- **Purpose:** cover the leads between a drone's tubular arm and a motor controller.
- **Datum:** the arm's axis, at the controller's end face; distances run away from the controller.
- **Arm:** 50 mm aluminium tube. It may be drilled and tapped more than 55 mm away.
- **Opening in the tube:** 38 × 12 mm, from 13 to 51 mm away.
- **Controller:** 60 mm wide, its top 64 mm above the axis. Its plug stands out 4 mm, is 16 mm wide and reaches up to 61 mm.
- **Leads:** two of 8 mm and one of 4 mm, rising in an S from the opening to the plug.
- **Room:** stay below 100 mm, where folded blades lie.
- **Loads:** rotor wash, vibration and knocks by hand.
- **Environment:** full sun, dust, 0 to 40 °C.
- **Quantity:** 480 a year, fitted on both the upper and the lower side of the arms.

At 480 a year one simple mould pays, provided that it opens and shuts without slides. So the cover is a hood, open below and toward the controller, with 1.5° of draft on its sides and every feature in line with the mould's opening. ASA stands the sun unpainted.

The wall is 2 mm. By the controller the hood is 60 mm wide at its foot and reaches 64 mm above the arm's axis, level with the case; inside, 62 mm clears the plug. Farther out only the leads need room, so it steps down to a nose 32 mm wide and 5 mm lower, with bevelled edges. It ends 58 mm from the controller, beyond the opening, and its end wall is cut to the tube's curve.

A tab at the nose takes one M3 screw, 65 mm from the controller. At its foot the open end stops 0.3 mm short of the controller's end face, and its draft widens the gap to 1.4 mm at the top; the case hides the gate. Turned half round the arm, the same moulding fits below.

The tab alone, 12 mm wide and 2 mm thick, wouldn't stand knocks by hand: at 45 MPa the ASA yields there under 360 N mm, which is 6 N pulling the open end off the arm, 58 mm away. So once the screw is in, a bead of neutral-cure silicone sealant fills the gap between the open end and the case: on the 190 mm² of the hood's edge that face the case it holds 95 N at 0.5 MPa, off the arm or sideways. A knife frees the cover again.

The model, in CadQuery:

```python
"""Lead cover.

The origin is the brief's datum, but x runs toward the controller, so the brief's distances are negative here; z runs up from the arm's axis.
Only esc_start and cover_screw_x count from farther in along the arm; their difference is what places the screw.
"""

from math import pi, radians, tan
import cadquery as cq

CLEAR = {3: 3.4, 4: 4.5, 5: 5.5, 6: 6.6, 8: 9}
arm_d = 50
mount_top = 36
plate_t = 6
esc_start = 448
esc_w = 60
esc_h = 22
cover_length, cover_wall, cover_low, cover_tab, cover_draft, cover_nose = 58, 2, 22, 7, 1.5, (26, 32)
nose_drop, nose_bevel = 5, 8
motor_z = mount_top + plate_t


def mirrored(half):
    """Corners on the +x side, followed by their images."""
    return half + [(-x, y) for x, y in reversed(half)]


cover_screw_x = esc_start - cover_length - cover_tab
cover_seat = (cover_screw_x - esc_start, 0, arm_d / 2 + cover_wall)


def cover_form(inset, beyond):
    """The solid under the cover's skin, or so far inside it. Its foot ends so far beyond the controller's end face, or short of it if negative."""
    step, nose = cover_nose[0] - cover_length, cover_nose[1] / 2
    high, lean, mitre = motor_z + esc_h - nose_drop, tan(radians(cover_draft)), inset * tan(pi / 8)
    flank = nose - (high - nose_bevel - cover_low) * lean
    section = [(nose - inset, cover_low), (flank - inset, high - nose_bevel - mitre), (flank - nose_bevel - mitre, high - inset)]
    side, corner = esc_w / 2 - inset, 6 - inset

    body = (
        cq.Workplane("XY", origin=(0, 0, cover_low))
        .moveTo(cover_length, -side)
        .lineTo(cover_length, side)
        .lineTo(step + inset + corner, side)
        .tangentArcPoint((step + inset, side - corner), relative=False)
        .lineTo(step + inset, corner - side)
        .tangentArcPoint((step + inset + corner, -side), relative=False)
        .close()
        .extrude(motor_z + esc_h - inset - cover_low, taper=cover_draft)
        .faces(">Z")
        .edges("not >X")
        .fillet(4 - inset)
    )
    snout = (
        cq.Workplane("YZ", origin=(-cover_length - 1, 0, 0))
        .polyline(mirrored(section))
        .close()
        .extrude(cover_length)
        .edges("|X")
        .edges("not <Z")
        .fillet(3 - inset)
    )
    seam = cq.selectors.BoxSelector((step, -nose, cover_low + 1), (step + 5, nose, high - inset + 0.1))

    # both ends lean inward by the draft
    top = motor_z + esc_h + 1
    shift = (top - cover_low) * lean
    ends = (
        cq.Workplane("XZ")
        .polyline([
            (inset - cover_length, cover_low),
            (beyond, cover_low),
            (beyond - shift, top),
            (inset - cover_length + shift, top),
        ])
        .close()
        .extrude(esc_w, both=True)
    )
    return (
        body.union(snout)
        .edges(seam)
        .fillet(1 + inset)
        .intersect(ends)
        .faces("<X")
        .edges("not <Z")
        .fillet(2.5 - inset)
    )


tab = (
    cq.Workplane("XY", origin=cover_seat)
    .workplane(offset=-5)
    .placeSketch(cq.Sketch().rect(2 * cover_tab + 2, 12).vertices().fillet(1))
    .extrude(5, taper=cover_draft)
)
arm = cq.Workplane("YZ").circle(arm_d / 2).extrude(-2 * cover_length)
screw_hole = cq.Workplane("XY", origin=cover_seat).circle(CLEAR[3] / 2).extrude(-6)

result = (
    cover_form(0, -0.3)  # silicone sealant fills the gap to the case and holds this end
    .union(tab)
    .cut(cover_form(cover_wall, 5))
    .cut(arm)
    .cut(screw_hole)
)
```
